- Holds one edge of a clear guard sheet beside a pallet.
- Stands on a floor plate 9.5 mm thick; datum is the top of that plate. A plastic plug, 3 mm high, closes its upper end.
- The sheet is 6 mm thick and lies against one face of the post. Its upper edge is level with the plug's top, at 1,158.5 mm. Four M6 screws hold it, at 182.5, 494.5, 806.5 and 1,118.5 mm.
- Somebody may lean on the top with 350 N. It may give by 20 mm, but must not stay bent.
- Pallet trucks pass near it; the room is dry.
- 200 a year.

A lean of 350 N at the top bends the foot of the post with 350 x 1.155 = 404 N m. I choose 38.1 mm square steel tube with a 2.4 mm wall, whose modulus is about 3,700 mm3. That gives 110 MPa, under half the yield stress of S235, and the top moves about 12 mm. A 25.4 mm tube with the same wall would reach about 280 MPa and stay bent.

Square tube gives the sheet a flat face to lie on. The wall is too thin for a good M6 thread, so the four holes are 9 mm and take rivet nuts. They are all in one face, so the other three stay closed.

The tube is sawn to 1,155.5 mm, which brings the plug's top level with the sheet.

CAD program (FreeCAD, mm):

```python
"""Guard post."""

import FreeCAD as App
import Part
from FreeCAD import Vector

RIVET_NUT = {3: (5, 7), 4: (6, 8.5), 6: (9, 13), 8: (11, 15.5)}  # thin-head rivet nuts: hole, length as set
GUARD_Z0 = 152
GUARD_Z1 = 1168
GUARD_POST = 38.1
GUARD_FOOT = (125, 140, 9.53)


def for_rivet_nuts(places, along, m, wall):
    """Sheet and tube walls are too thin to tap."""
    return [Part.makeCylinder(RIVET_NUT[m][0] / 2, wall + 1.5, Vector(*at) - along * 0.5, along) for at in places]


def rounded_bar(w, h, r, length):
    box = Part.makeBox(w, h, length, Vector(-w / 2, -h / 2, 0))
    return box.makeFillet(r, [e for e in box.Edges if e.BoundBox.ZLength > length / 2])


GUARD_SCREWS_Z = [GUARD_Z0 + 40 + k * (GUARD_Z1 - GUARD_Z0 - 80) / 3 for k in range(4)]

wall = 2.4
length = GUARD_Z1 - GUARD_FOOT[2] - 3
inside = GUARD_POST - 2 * wall

post = rounded_bar(GUARD_POST, GUARD_POST, 1.5 * wall, length)
post = post.cut(rounded_bar(inside, inside, 0.5 * wall, length))

places = [(GUARD_POST / 2, 0, z - GUARD_FOOT[2]) for z in GUARD_SCREWS_Z]
post = post.cut(for_rivet_nuts(places, Vector(-1, 0, 0), 6, wall))

result = post
Part.show(result)
```
